- Closes the underside of a ceiling carriage on one side of its central window, in view of patient and staff.
- Datum: middle of the window's edge; x away from the window, y along the edge, z up from the carriage's underside.
- Carriage beam: flush with the window's edge, x 0 to 70, with M5 threads at x = 40, y = 0 and ±600.
- Carriage side plates: M5 threads at x = 213, y = ±816; they end at x = 248.
- Ceiling rails to be hidden: out to y = ±900. Fixed cams on them come down to z = 31, and the panel's edge passes below.
- A moving cover passes under the window's edge, its top at z = −7.
- Load: own weight and a cleaning hand.
- 100 a year.

This is a tray hung by five M5 screws. I fold it from 2 mm DC01 sheet, 253 × 1,840 mm. It weighs about 8 kg, and the sheet leaves 5 mm above the moving cover.

Lips 29 high stiffen three sides and hide the carriage's edges. Their tops stand at z = 27, so they pass 4 mm under the cams. The window side has no lip, because the beam stands flush with that edge and a lip would run into it.

At y = ±920 the two short lips lie outside the rails. The bends have a 2 mm inside radius and the corners stay open, so the blank needs no welding. Staff can reach the cut edges, so these are broken in a deburring machine before powder coating.

The model, in CadQuery:

```python
"""Left panel. The underside of the long carriage beside its window; hand -1 is toward the patient's head.

Drawn where it hangs in the room: the brief's datum lies at (-415, 0, 2657) here, and the brief's x points toward -x.
"""

import math
import cadquery as cq

SHEET = 2  # folded covers
CLEAR = 5.5  # ISO 273, M5

PLATE = 20  # structural plates
RAIL_Y = 826
CARRIAGE_X, CARRIAGE_HALF, CARRIAGE_Z, LIP = -668, 920, 2657, 29
WINDOW_HALF = 415
TRUCK_Y = RAIL_Y - PLATE / 2

BASE_Z = CARRIAGE_Z - SHEET
BEND = 2 * SHEET  # outside radius of the bends
X0, X1 = CARRIAGE_X + BEND, -WINDOW_HALF
Y1 = CARRIAGE_HALF - BEND


def flange(start, out, along, length):
    """A square bend and the flange beyond it, on an edge of the blank; LIP is its outside height."""
    c = math.sqrt(0.5)
    return (
        cq.Workplane(cq.Plane(origin=start, xDir=out, normal=along))
        .moveTo(0, 0)
        .threePointArc((BEND * c, BEND - BEND * c), (BEND, BEND))
        .lineTo(BEND, LIP)
        .lineTo(SHEET, LIP)
        .lineTo(SHEET, BEND)
        .threePointArc((SHEET * c, BEND - SHEET * c), (0, SHEET))
        .close()
        .extrude(length)
    )


# The flat blank and its three flanges; the window side stays open
panel = (
    cq.Workplane("XY", origin=((X0 + X1) / 2, 0, BASE_Z))
    .rect(X1 - X0, 2 * Y1)
    .extrude(SHEET)
    .union(flange((X1, -Y1, BASE_Z), (0, -1, 0), (-1, 0, 0), X1 - X0))
    .union(flange((X0, Y1, BASE_Z), (0, 1, 0), (1, 0, 0), X1 - X0))
    .union(flange((X0, -Y1, BASE_Z), (-1, 0, 0), (0, 1, 0), 2 * Y1))
)

# Panel screws into the beam and the trucks
BEAM_PANEL_SCREWS = [(-(WINDOW_HALF + 40), y) for y in (-600, 0, 600)]
TRUCK_PANEL_SCREWS = [(CARRIAGE_X + 40, y) for y in (-TRUCK_Y, TRUCK_Y)]
holes = (
    cq.Workplane("XY", origin=(0, 0, BASE_Z - 1))
    .pushPoints(BEAM_PANEL_SCREWS + TRUCK_PANEL_SCREWS)
    .circle(CLEAR / 2)
    .extrude(SHEET + 2)
)

result = panel.cut(holes)
```
